A pallet clamp has a housing split along its middle plane. Design the half on the -x side; the other closes against it. y points from the arm's pivot to the pallet, z up from the deck.

- Arm shaft at z = 108, in a flanged bush 23 mm outside. The arm's cheeks swing past at x = ±26.
- Inside: a 45 mm crank, 12 mm thick, and two 5 mm links.
- A rod rises through the deck at y = -55, with an 87 mm stroke. At its highest, its 22 mm eye is centred at z = 144 and reaches 155. At each side a bronze block, 16 x 26 x 6 mm, guides it and brings up to 3.5 kN of side thrust, shared by both halves.
- Deck holes for M8 at x = -12.5, y = -20 and 18.
- A sensor blade, 11.6 mm wide in all, stands inside the back wall up to z = 147. It lies at y = -77 to -68.5, and stands out to -79 from z = 85 to 135; its lamps show there and at z = 39 to 46. From the foot up to z = 25 a neck, as wide as the blade, joins it through the back wall to its plug box, which needs an M4 at x = -18, z = 12.
- Pallet edge at y = 72.

Rain and knocks from forks. 100 a year.

The mechanism can only be put together with one side open, so each half is a milled shell with its pocket facing the joint. 6061-T6 mills fast, holds threads and is anodised against rain.

The cheeks leave 26 mm on this side; I use 25. The pocket goes 11.6 mm deep for crank and links, which leaves walls of 13.4 mm. A track 16.1 mm wide goes on down to 18 mm for the bronze block and still has 7 mm behind it. Half the thrust on the block's 10 x 6 mm flat is 1,750 / 60 = 29 MPa, fair for greased bronze on aluminium.

The outline is 116 mm long and 172 high, 38 mm short of the pallet. The top corners are rounded or bevelled, where forks may touch.

Five M5 threads take the screws that close the clamp. Two M8 threads in the foot are 20 mm deep, so the deck's screws come from below and nothing shows. A small window and a sight hole in the back show the sensor's lamps.

CAD program (OpenSCAD, mm):

```openscad
// Clamp body.

$fn = 96;
eps = 0.01;

CLAMP_W = 50;
CLAMP_BACK = -82;
CLAMP_FRONT = 34;
CLAMP_SHOULDER = 140;
CLAMP_H = 172;
CLAMP_PIVOT = 108;
CLAMP_OUTLINE = [
    [CLAMP_BACK, 0, 1], [CLAMP_FRONT, 0, 1], [CLAMP_FRONT, 150, 10],
    [16, CLAMP_H, 10], [-56, CLAMP_H, 6], [CLAMP_BACK, CLAMP_SHOULDER, 6]
];
// Both go through the back wall and show the blade's lamps.
CLAMP_WINDOW = [85, 135, 3, 6];  // from, to, how far the blade stands back in it, wide in each shell
CLAMP_SIGHT = [39, 46, 3.5];     // from, to, wide in each shell
CASSETTE = [48, 14, 25];
CASSETTE_SCREWS = [[-18, 12]];
// The cassette's blade holds a sensor 2 behind the rod's eye at each end of the stroke.
BLADE_BACK = -77;
BLADE_FRONT = -68.5;
BLADE_TOP = 147;
BLADE_PLAY = 0.2;
CRANK = 45;
CRANK_SHUT = 120;
LINK = 33;
LINK_DROP = 5;
CRANK_PIN = [CRANK * cos(CRANK_SHUT), CLAMP_PIVOT + CRANK * sin(CRANK_SHUT)];
SLIDER = CRANK_PIN - LINK * [cos(LINK_DROP), sin(LINK_DROP)];
CLAMP_STROKE = 87;
SLIDE_W = 16;
SLIDE_FLAT = 10;
POCKET_X = 11.6;
GROOVE_X = 18;
CLAMP_POCKET = [
    [-69, -12, 7], [-41, -12, 7], [-41, 50, 7], [24, 84, 7],
    [24, 125, 7], [-8, 163, 7], [-54, 163, 7], [-69, 150, 7]
];
SHELL_SCREWS = [[16, 152], for (y = [-32, 6], z = [14, 45]) [y, z]];
FOOT_SCREWS = [for (y = [-20, 18]) [-12.5, y]];
BUSH_OD = 23;
HOUSING_THREAD = 20;
SMALL_THREAD = 10;
SLIDING = 0.1;
PITCH = [[3, 0.5], [4, 0.7], [5, 0.8], [6, 1], [8, 1.25], [10, 1.5], [12, 1.75], [14, 2], [16, 2]];  // ISO 261

function unit(v) = v / norm(v);

// The arc that rounds corner p between its neighbours a and b.
function corner(a, p, b, r) =
    let (
        u = unit(a - p),
        v = unit(b - p),
        half = acos(u * v) / 2,
        centre = p + unit(u + v) * r / sin(half),
        start = p + u * r / tan(half) - centre,
        from = atan2(start[1], start[0]),
        sweep = (180 - 2 * half) * sign(cross(-u, v)),
        steps = ceil($fn * abs(sweep) / 360)
    )
    [for (i = [0 : steps]) centre + r * [cos(from + sweep * i / steps), sin(from + sweep * i / steps)]];

// A closed outline; a third number at a corner, or r for all, rounds it.
module shape(points, r = 0) {
    n = len(points);
    xy = [for (p = points) [p[0], p[1]]];
    polygon([
        for (i = [0 : n - 1])
            let (radius = len(points[i]) > 2 ? points[i][2] : r)
            each radius > 0
                ? corner(xy[(i + n - 1) % n], xy[i], xy[(i + 1) % n], radius)
                : [xy[i]]
    ]);
}

// Extrudes a YZ outline from the parting face into the shell, toward -x.
module into_shell(depth, over = eps) {
    rotate([90, 0, 90])
        translate([0, 0, -depth])
            linear_extrude(depth + over)
                children();
}

module drill(d, depth) {
    translate([0, 0, -depth])
        cylinder(d = d, h = depth + eps);
}

// Blind thread downward, drilled three pitches deeper.
module tap(d, depth) {
    drill(d, depth);
    drill(core(d), depth + 3 * lookup(d, PITCH));
}

function core(d) = ceil((d - lookup(d, PITCH)) * 10 - 0.001) / 10;

// The channel for the cassette's blade inside the back wall, and the three ways out of it.
module cassette_room() {
    wall = BLADE_BACK - BLADE_PLAY;
    inside = BLADE_FRONT + 9;
    out = CLAMP_BACK - 12;
    wide = CLAMP_WINDOW[3];

    // blade's channel
    into_shell(wide)
        shape([
            [wall, -12], [inside, -12], [inside, BLADE_TOP + 3],
            [BLADE_FRONT, BLADE_TOP + 3], [wall, BLADE_TOP - 8]
        ], 3);

    // window, sight hole and cassette's neck: from, to, depth
    for (way = [
        [CLAMP_WINDOW[0], CLAMP_WINDOW[1], wide],
        CLAMP_SIGHT,
        [-12, CASSETTE[2] + BLADE_PLAY, wide]
    ])
        into_shell(way[2])
            shape([[out, way[0]], [inside, way[0]], [inside, way[1]], [out, way[1]]], 3);
}

module slide_track() {
    length = CLAMP_STROKE + SLIDE_FLAT + 2;
    translate([SLIDER[0], SLIDER[1] - CLAMP_STROKE / 2])
        hull()
            for (end = [-1, 1])
                translate([0, end * length / 2])
                    circle(d = SLIDE_W + SLIDING);
}

difference() {
    into_shell(CLAMP_W / 2, 0) shape(CLAMP_OUTLINE);
    into_shell(POCKET_X) shape(CLAMP_POCKET);
    into_shell(GROOVE_X) slide_track();
    cassette_room();

    into_shell(CLAMP_W) {
        translate([0, CLAMP_PIVOT]) circle(d = BUSH_OD);
        for (p = SHELL_SCREWS)
            translate(p) circle(d = 5);
    }

    for (p = FOOT_SCREWS)
        translate([p[0], p[1], 0])
            rotate([180, 0, 0])
                tap(8, HOUSING_THREAD);

    for (p = CASSETTE_SCREWS)
        translate([p[0], CLAMP_BACK, p[1]])
            rotate([90, 0, 0])
                tap(4, SMALL_THREAD);
}
```
